Between the fuselage and the joint of a drone's wing, two plastic skins only 0.8 mm thick must not buckle when a parachute shock twists the short wing stub with 74 N·m, and they may lie free over no more than 50 mm. This spanwise support stands 50.5 mm behind the main web's middle and 50 mm ahead of the next support; it fits between two ribs 121.4 mm apart, where the skins' inner faces are about 37 mm apart near the inner rib and 42 mm at the outer, the fuselage's fairing lifts the upper skin by about 4 mm more over the 4 mm next to the inner rib, and a 2.5 mm cable crosses it along the lower skin 15 mm from the inner rib. Two per aircraft make 200 a year.

This piece does not carry the twist itself. It only ties the two skins together so that neither can bulge, which needs height and glue area but little strength. Rigid foam gives both for very little mass, and the laser cuts its curved outline directly from sheet.

It is 6 mm thick. That is wide enough to glue along both edges, and leaves the skins free over about 46 mm toward the web and 44 mm toward the next support, inside the 50 mm allowed.

The upper and lower edges follow the skins with 0.15 mm for glue. The edge is cut square while the skins slope, so each edge is set by whichever face of the foam has less room. The upper edge does not follow the fairing: over the last 4 mm at the inner rib the skin rises up to about 5 mm clear of the foam, and there the rib, which is glued to it, holds it. The ends butt on the ribs. A round notch of 10 mm in the lower edge passes the cable and lets air through.

CAD program (build123d, mm):

```python
"""Stub stringer A.

The piece lies flat about z = 0: x runs outward from the aircraft's centreline, with the inner rib's face at x = 62, and y is up.
In the wing's formulas y is the distance aft of the nose, and z is up.
"""

import math
from build123d import *

HALF_SPAN, JOINT = 1404.5, 187.5
WING_ROOT = (223, 31, 462, 4.5, 50)  # on the centreline: leading edge y and z, chord, trailing edge z, thickness
WING_TIP = (974, -9, 246, -15, 23)
CAMBER, REFLEX = 0.07, 0.85  # low-moment mean line
TRAIL = 1.75  # trailing edge thickness: two skins and their bond line
WALL = 0.8
GLUE = 0.15  # bond line
PLY, HEAVY_PLY = 3, 4
INNER_RIB_X = 60.5
STUB_RIB_X = JOINT - 0.1 - HEAVY_PLY / 2
STRINGER_T = 6
STUB_STRINGER_Y = (525, 575, 625, 680)
STUB_NOTCH_X = 77
STUB_NOTCH_D = 10
PUSH_BLOCK_W, PUSH_BLOCK_SHARES = 30, (0.85, 0.99)  # a block in the trailing edge; only a support further aft is shortened for it


def mix(a, b, share):
    return a + (b - a) * share


def foil_point(row, f, side, inset):
    """y and z of a section's upper (1), lower (-1) or mean (0) line at the share f of its chord."""
    y, z, chord, z_trail, thick = row

    def at(f):
        half = 5 * thick * (0.2969 * f**0.5 - 0.126 * f - 0.3516 * f**2 + 0.2843 * f**3 - 0.1036 * f**4) + TRAIL / 2 * f
        return y + chord * f, mix(z, z_trail, f) + CAMBER * chord * f * (1 - f) * (REFLEX - f) + side * half

    (y0, z0), (y1, z1) = at(f), at(f + 1e-9)
    slope, sweep = math.atan2(z1 - z0, y1 - y0), math.atan2(WING_TIP[0] - WING_ROOT[0], HALF_SPAN)
    return y0 + side * inset * math.sin(slope) * (1 - f) / math.cos(sweep), z0 - side * inset * math.cos(slope)


def wing_point(x, f, side, inset=0):
    return (x, *(mix(a, b, abs(x) / HALF_SPAN) for a, b in zip(foil_point(WING_ROOT, f, side, inset), foil_point(WING_TIP, f, side, inset))))


def chord_y(x, f):
    return wing_point(x, f, 0)[1]


def wing_z(x, y, side, inset=0):
    low, high = 0, 1
    for _ in range(22):
        f = (low + high) / 2
        low, high = (f, high) if wing_point(x, f, side, inset)[1] < y else (low, f)
    return wing_point(x, f, side, inset)[2]


STUB_FROM, STUB_TO = INNER_RIB_X + PLY / 2, STUB_RIB_X - HEAVY_PLY / 2  # between the ribs' faces


def flat_piece(outline, thickness):
    with BuildPart() as piece:
        extrude(outline.moved(Pos(0, 0, -thickness / 2)), thickness, dir=(0, 0, 1))
    return piece.part


def arcs_through(points):
    return [Edge.make_three_point_arc(*points[k : k + 3]) for k in range(0, len(points) - 2, 2)]


def stub_piece(y, thickness, x0=STUB_FROM, x1=STUB_TO, depth=None):
    """Spanwise between the stub's skins, or so deep under the upper one; it butts on what lies at x0 and x1."""
    spots = [mix(x0 + 0.05, x1 - 0.05, k / 4) for k in range(5)]
    upper, lower = ([Vector(x, side * min(side * wing_z(x, y + way * thickness / 2, side, WALL + GLUE) for way in (1, -1))) for x in spots] for side in (1, -1))
    lower = [point - Vector(0, depth) for point in upper] if depth else lower
    with BuildSketch() as outline:
        add(Face(Wire([*arcs_through(lower), Edge.make_line(lower[-1], upper[-1]), *arcs_through(upper[::-1]), Edge.make_line(upper[0], lower[0])])))
        with Locations((STUB_NOTCH_X, wing_z(STUB_NOTCH_X, y, -1, WALL + 1))):
            Circle(STUB_NOTCH_D / 2, mode=Mode.SUBTRACT)
    return flat_piece(outline.sketch, thickness)


number = 1

y = STUB_STRINGER_Y[number - 1]

result = stub_piece(y, STRINGER_T, STUB_FROM + (PUSH_BLOCK_W + 0.1) * (y > chord_y(STUB_FROM, PUSH_BLOCK_SHARES[0])))
```
